- Gear housing at the end of a vacuum's brush roller. It carries motor, belt and one gear pair.
- Datum: roller axis on the mounting face; x forward, z up, depth outward; mm.
- The mounting face has an 18.8 bore on the axis. 2.2 screws pass through at (x, z) −25, 1.8 and 30, −4.4.
- Roller shaft bearing: 16 outside, 8 bore, 5 wide, at depth 0.3. The shaft behind it is 8.
- Roller gear: 23.5 diameter, depth 5.7 to 10.3.
- Idler on a 3 pin at 15.5, 8.3; largest diameter 27.4.
- Motor at 39.8, 10.8, behind the face: 10 boss, M2.5 screws 8 above and below. It shifts 0.5 each way along x to set the belt.
- A flat cover closes it at depth 17.2. Holes in it carry the outer ends of the idler's pin and of the roller shaft, which tapers from 3.96 to 3.9 there.
- Peak roller torque 0.2 N m; fine dust outside.
- 60,000 a year.

The centres of gear, idler and motor must stay true while the roller jams. At 0.2 N m the teeth of the roller gear carry 0.2 / 0.0112 = 18 N, which loads both shafts. I put all three seats in one shell of PA6-GF30, which is stiff and creeps little.

Injection moulding suits the lobed shape: 1.8 mm side walls follow the gears about 0.8 mm off, on a 2 mm floor.

A moulded bore varies too much for a press fit. Its seat is moulded small and bored to 15.95 mm, so the 16 mm ring presses in. A lip with an 11 mm hole stops the ring and clears the shaft.

An 18.6 mm spigot outside centres the case on the mounting face. The idler's pin stands in a 6.4 mm boss. Its hole there is 3.05 mm wide and only 3 mm deep, so the pin stays upright only with its outer end in the cover.

The motor's boss and screws sit in slots, 11 x 10.2 and 3.5 x 2.7 mm, which give the belt its adjustment. The mounting screws run through the full depth and clamp cover and case together.

CAD program (CadQuery, mm):

```python
"""Drive case. The roller axis lies at x -22, y 20.2, and the mounting face at z 80; x is forward, y up, z outward."""

from math import acos, atan2, cos, degrees, hypot, radians, sin
import cadquery as cq

WALL = 2
DRAFT = 0.6
SMALL = dict(boss=4.8, pilot=1.75, clear=2.4, depth=7)  # for tapping screws of 2.2
COVE, RIB_COVE = WALL / 2, 0.7  # radii of the inside corners between walls, and at ribs and thin walls
ARM_WALL = 1.8
ROLLER = (-22, 20.2)
DECK_ENDS = (-80, 96.5)
ROLLER_STAGE = (0.8, 16, 28)
IDLER_ANGLE = 28
ROLLER_MOTOR, DRIVE_SCREWS, DRIVE_SPLIT = (17.8, 31), [(-47, 22), (8, 15.8)], 97.2  # for a belt of 104


def polar(r, angle, centre=(0, 0)):
    return centre[0] + r * cos(radians(angle)), centre[1] + r * sin(radians(angle))


def bearing_to(a, b):
    return degrees(atan2(b[1] - a[1], b[0] - a[0]))


def centre_distance(module, pinion, wheel):
    return module * (pinion + wheel) / 2


IDLER = polar(centre_distance(*ROLLER_STAGE), IDLER_ANGLE, ROLLER)
ROLLER_MOTOR_SCREWS = [polar(8, angle, ROLLER_MOTOR) for angle in (90, 270)]  # face of a 385 motor


def level(z):
    return cq.Workplane("XY", origin=(0, 0, z))


def disc(at, d, z=DRIVE_SPLIT):
    return level(z).pushPoints([at]).circle(d / 2)


def oval(at, length, width, turn=0, z=DRIVE_SPLIT):
    return level(z).pushPoints([at]).slot2D(length, width, turn)


def loop(a, ra, b, rb):
    """Two circles and the straight runs that join them."""
    way, lean = bearing_to(a, b), degrees(acos((ra - rb) / hypot(b[0] - a[0], b[1] - a[1])))
    return (
        level(DRIVE_SPLIT)
        .moveTo(*polar(ra, way + lean, a))
        .threePointArc(polar(ra, way + 180, a), polar(ra, way - lean, a))
        .lineTo(*polar(rb, way - lean, b))
        .threePointArc(polar(rb, way, b), polar(rb, way + lean, b))
        .close()
    )


def circles_at(z, *radii):
    """Picks the round edges of these radii at height z."""
    return lambda e: (
        e.geomType() == "CIRCLE"
        and abs(e.Center().z - z) < 1e-3
        and any(abs(e.radius() - r) < 1e-3 for r in radii)
    )


def drive_lobes(grow=0):
    return [
        disc(ROLLER, 2 * (12.6 + grow)),
        loop(IDLER, 14.6 + grow, ROLLER_MOTOR, 7.4 + grow),
        oval(ROLLER_MOTOR, 22.6 + 2 * grow, 12 + 2 * grow, 90),
    ]


def drive_ears(r):
    return [loop(at, r, towards, r) for at, towards in zip(DRIVE_SCREWS, ((ROLLER[0] - 8, ROLLER[1]), (DRIVE_SCREWS[1][0] - 1, DRIVE_SCREWS[1][1] + 4)))]


BEARING_SEAT = 15.95  # bored after moulding, for a 688

face = -DECK_ENDS[0]
floor, boss_top = face + WALL, face + 5

# One outline of them all, drawn larger by the cove and brought back in to round its inside corners
lobes = drive_lobes(ARM_WALL + COVE) + [disc(at, 5.4 + 2 * COVE) for at in DRIVE_SCREWS] + drive_ears(1.2 + COVE)
blank = lobes[0].extrude(-1)
for lobe in lobes[1:]:
    blank = blank.union(lobe.extrude(-1))
case = (
    blank.faces(">Z")
    .wires()
    .toPending()
    .offset2D(-COVE)
    .extrude(face - DRIVE_SPLIT, combine=False, taper=DRAFT)
)

# The rooms, with their floors rounded into their walls
for lobe in drive_lobes():
    room = lobe.extrude(floor - DRIVE_SPLIT, taper=DRAFT)
    case = case.cut(room.faces("<Z").edges().fillet(RIB_COVE))

# Bosses with a radius round the foot
case = case.union(disc(ROLLER, 20, floor).extrude(boss_top - floor))
case = case.union(disc(IDLER, 6.4, floor).extrude(boss_top - floor))
case = case.edges().filter(circles_at(floor, 10, 3.2)).fillet(RIB_COVE)
case = case.union(disc(ROLLER, 18.6, face).extrude(-1))

case = case.cut(disc(ROLLER, BEARING_SEAT, boss_top).extrude(face + 0.3 - boss_top))
case = case.cut(disc(ROLLER, 11, face - 1).extrude(2))
case = case.cut(disc(IDLER, 3.05, boss_top).extrude(floor - boss_top))
case = case.edges().filter(circles_at(boss_top, BEARING_SEAT / 2, 3.05 / 2)).chamfer(0.3)

# slots to set the belt
case = case.cut(oval(ROLLER_MOTOR, 11, 10.2, z=face).extrude(WALL))
for at in ROLLER_MOTOR_SCREWS:
    case = case.cut(oval(at, 3.5, 2.7, z=face).extrude(WALL))

for at in DRIVE_SCREWS:
    case = case.cut(disc(at, SMALL["clear"] + 0.35, face).extrude(DRIVE_SPLIT - face, taper=DRAFT))

result = case
```
